A hoist motor stands on two pads welded to the trolley's bed plate, one under each row of feet. Datum is the top of the bed.

The shaft that the motor drives lies 344.6 mm above it. The motor's own axis is 280 mm above its feet, and 5 mm of shims go under the feet for alignment. Each foot rail is 470 mm long, 150 mm wide and 35 mm thick, with two 24 mm holes, 368 mm apart.

The motor weighs 560 kg and gives 364 N m, with peaks of 1.5 times that. The rows of holes are 457 mm apart. There is no access from under the bed, and the bed will warp a little in welding. We need 16 pads a year.

Height is what this part has to deliver: 344.6 - 280 - 5 leaves 59.6 mm. I cut it from 60 mm S355 plate and weld it down. The last 0.4 mm is ground off once the frame is welded, which removes the warp. The shims then only have to correct the final alignment.

The load is small. Half the motor's weight and the peak torque over 457 mm add up to about 4 kN on one pad, so strength does not set the size.

It is 500 mm long, about 15 mm more than the foot at each end, so the foot is supported over its whole length. Its 100 mm width is centred on the bolts. The two M20 holes, 368 mm apart, are tapped right through, because nobody can reach a nut below.

The model, in CadQuery:

```python
"""Motor pad."""

import cadquery as cq


def row(count, pitch):
    """Evenly spaced places about zero."""
    return [(k - (count - 1) / 2) * pitch for k in range(count)]


def grid(xs, ys):
    return [(x, y) for x in xs for y in ys]


SEAT_STOCK = 0.4  # a side, on seats and pads that are ground after welding
PAD_T = 25 - SEAT_STOCK  # the pads under reducer, brake and motor are faced in one setting after welding
REDUCER_HEIGHT = 320
MOTOR_HEIGHT, MOTOR_BOLT, MOTOR_HOLES = 280, 20, grid((-558, -190), (-228.5, 228.5))  # IEC 280S
SHIM = 5  # under the motor, to align it
MOTOR_PAD_LENGTH = 500
MOTOR_PAD_WIDTH = 100
MOTOR_PAD_T = PAD_T + REDUCER_HEIGHT - MOTOR_HEIGHT - SHIM


def pad_holes(holes):
    return grid(row(2, max(holes)[0] - min(holes)[0]), (0,))


stock = 0

result = (
    cq.Workplane("XY")
    .box(MOTOR_PAD_LENGTH, MOTOR_PAD_WIDTH, MOTOR_PAD_T + stock, centered=(True, True, False))
    .faces(">Z")
    .workplane(origin=(0, 0, 0))
    .pushPoints(pad_holes(MOTOR_HOLES))
    .hole(MOTOR_BOLT)
)
```
